A flat aluminium bar, 100 mm wide, stands upright against the round insulating cylinder inside each of a transformer's three low-voltage coils, and touches it only along the bar's middle. We need a support for each long edge of the bar, two to a coil or 720 a year, that fills the gap to the cylinder, whose outside radius is 151 mm. Each support is glued to the cylinder. The supports continue radial columns of 15 mm wide strips that lie 18° to each side of the bar's middle, over the winding's full height of 856 mm; they work in hot oil, and a short circuit presses each column inward with an estimated 59 kN.

The gap behind a flat bar on a round cylinder grows toward the bar's edge, so a strip of even thickness would carry it on one corner. This strip is bevelled by 18°, the angle of its column: its base lies on the cylinder and its sloping face lies flat against the bar. Over the 15 mm width the thickness runs from 5.3 to 10.2 mm.

The bar's edge covers 8.8 mm of the sloping face. With the estimated 59 kN on one column that gives 59,000 / (8.8 × 856) = 7.8 MPa in compression, still to be tested. The slope also pushes the strip sideways, out from under the bar, with up to 59 × tan 18° = 19 kN. The glue under its 15 mm wide base must hold that: 19,000 / (15 × 856) = 1.5 MPa in shear with friction left out, also still to be tested.

Laminated pressboard insulates and works in hot oil. The strip is sawn to 856 mm from bevelled stock, so the section is the same all along. Turned end for end, the same piece fits the other edge of the bar.

CAD program (CadQuery, mm):

```python
"""Bar strip. Bevelled: it backs an edge of the flat start bar on the round cylinder."""

from math import cos, radians, tan
import cadquery as cq

WINDING_H = 856
STRIPS = range(0, 360, 18)  # angles of the columns of strips round the coil
STRIP_W = 15
CYLINDER_R = (148, 151)


def bar_strip_section():
    slant, half = radians(STRIPS.step), STRIP_W / 2
    middle = CYLINDER_R[1] * (1 / cos(slant) - 1)
    return [(-half, 0), (half, 0), (half, middle + half * tan(slant)), (-half, middle - half * tan(slant))]


result = cq.Workplane("XZ").polyline(bar_strip_section()).close().extrude(WINDING_H / 2, both=True)
```
